Each end of our covered robot track needs a plate that closes the bed, stops the carriage and holds up the hood.

Measure from the floor and the track's centre line. The bed's two side tubes end here, and the plate is welded to them. They lie from 175 to 375 mm on each side, 20 to 120 mm high.

- Two buffers with M12 x 15 studs face the carriage, 110 mm each side, 200 mm high. A crash loads each with 50 kN.
- The hood's end cap is bolted to the outside. It is 960 mm wide, reaches from 245 to 575 mm high, and brings 1.5 kN of weight.
- The hood's beams pass overhead from 447 mm up.

Grinding dust; 120 a year.

The crash decides the thickness. The buffers push 80 mm above the side tubes, so 100 kN bends the plate with 8 kN m. Over its 750 mm width, 25 mm of plate has a section modulus of 78,000 mm³: 102 MPa on average. The stress gathers where the plate meets the tubes, which is why I choose S355, and a crash test should confirm it.

The plate is as wide as the bed and runs from 20 to 330 mm high. That overlaps the hood's cap by 85 mm and stays well under the hood's beams. Four M8 threads at 290 mm height, spread over 660 mm, carry the cap. The buffers screw into two M12 threads.

Laser cutting gives the outline, with an arch of 340 x 50 mm at the foot between the tubes. Threads are cut after welding, so that heat cannot spoil them.

CAD program (build123d, mm):

```python
"""Covered end plate, lying flat: x runs across the track from its centre line, y is the height above the floor, and z = 0 is the face against the side tubes."""

from collections import namedtuple
from build123d import *

Bed = namedtuple("Bed", "x y z member outer gauge cam_y rack_y rack_z tray_x")
COVERED = Bed(3110, -2385, 20, (200, 100), 375, 325, 263, 215, 175, -2600)
COVERED_END_T = 25
COVERED_END_H = 330
COVERED_ARCH = (340, 50)
COVERED_BUFFERS = [(y, 200) for y in (-110, 110)]
CAP_HOLES = [(y, 290) for y in (-330, -110, 110, 330)]
Z = Vector(0, 0, 1)
DOWN = (Align.CENTER, Align.CENTER, Align.MAX)


def level(points, z):
    return [(x, y, z) for x, y in points]


def mouths(points, way):
    return Locations(*[Location(Plane(p, z_dir=-way)) for p in points])


def holes(points, d, depth, way=-Z):
    with mouths(points, way):
        Cylinder(d / 2, depth, align=DOWN, mode=Mode.SUBTRACT)


with BuildPart() as plate:
    with BuildSketch():
        with Locations((0, COVERED.z)):
            Rectangle(2 * COVERED.outer, COVERED_END_H - COVERED.z, align=(Align.CENTER, Align.MIN))
            RectangleRounded(COVERED_ARCH[0], 2 * COVERED_ARCH[1], 15, mode=Mode.SUBTRACT)
    extrude(amount=COVERED_END_T)
    holes(level(CAP_HOLES, COVERED_END_T), 8, COVERED_END_T)
    holes(level(COVERED_BUFFERS, COVERED_END_T), 12, COVERED_END_T)

result = plate.part
```
